Pivot for a small brush lever; 60,000 a year, so cost counts in fractions of a cent.

The pin stands in a moulded plastic boss, and the plastic is injected round it. Measure from the boss's front face. Behind it there are 5.3 mm of plastic in all. In front, the lever's plastic bush has a 1.7 mm bore and occupies 0.1 to 7.0 mm. A standard E-clip, DIN 6799 size 1.2, keeps it on; the clip is 0.3 mm thick, sits on a 1.2 mm groove and wants 0.6 mm of land beyond it. The spinning rotor starts at 9.0 mm.

The lever loads the pin with at most 2 N sideways, roughly 4 mm from the boss. The pin must not pull out or rust, and it sees −30 to 100 °C and carbon dust.

Cheap in this number means wire, cut and pointed in one blow, with grooves rolled and no chips. Brass C260 forms well cold and doesn't rust.

The pin is 1.5 mm in diameter, which leaves 0.1 mm a side in the bush. Bending at the boss is 2 N × 4 mm / 0.33 mm³ = 24 MPa.

It is 12 mm long: 3.8 mm in the plastic, with 1.5 mm of plastic behind its end, and 8.2 mm in front, 0.8 mm short of the rotor. The clip's groove is 1.2 mm in diameter and 0.35 mm wide. It starts 0.1 mm beyond the bush and leaves 0.75 mm of land.

The same groove is rolled at the other end, where plastic flows in and anchors the pin. Both ends are therefore alike, and the pin can go into the mould either way round. Small 0.15 mm points at the ends help it into mould and bush.

The model, in CadQuery:

```python
"""Pivot pin. Alike at both ends: one groove anchors it in the carrier, the other takes the clip.
z = 0 is the free front end, and z rises toward the plastic; the boss's front face is at z = 8.2."""

import cadquery as cq

PIN_D, PIN_L, PIN_EDGE = 1.5, 12, 0.15  # moulded into the carrier, with 1.5 of plastic behind it
GROOVE_D, GROOVE_W, GROOVE_FROM = 1.2, 0.35, 0.75  # for a retaining washer DIN 6799 size 1.2, which wants a land of 0.6

PIN_GROOVES = (GROOVE_FROM, PIN_L - GROOVE_FROM - GROOVE_W)

pin = cq.Workplane("XY").circle(PIN_D / 2).extrude(PIN_L).faces("<Z or >Z").edges().chamfer(PIN_EDGE)
for z in PIN_GROOVES:
    groove = cq.Workplane("XY", origin=(0, 0, z)).circle(PIN_D).circle(GROOVE_D / 2).extrude(GROOVE_W)
    pin = pin.cut(groove)

result = pin
```
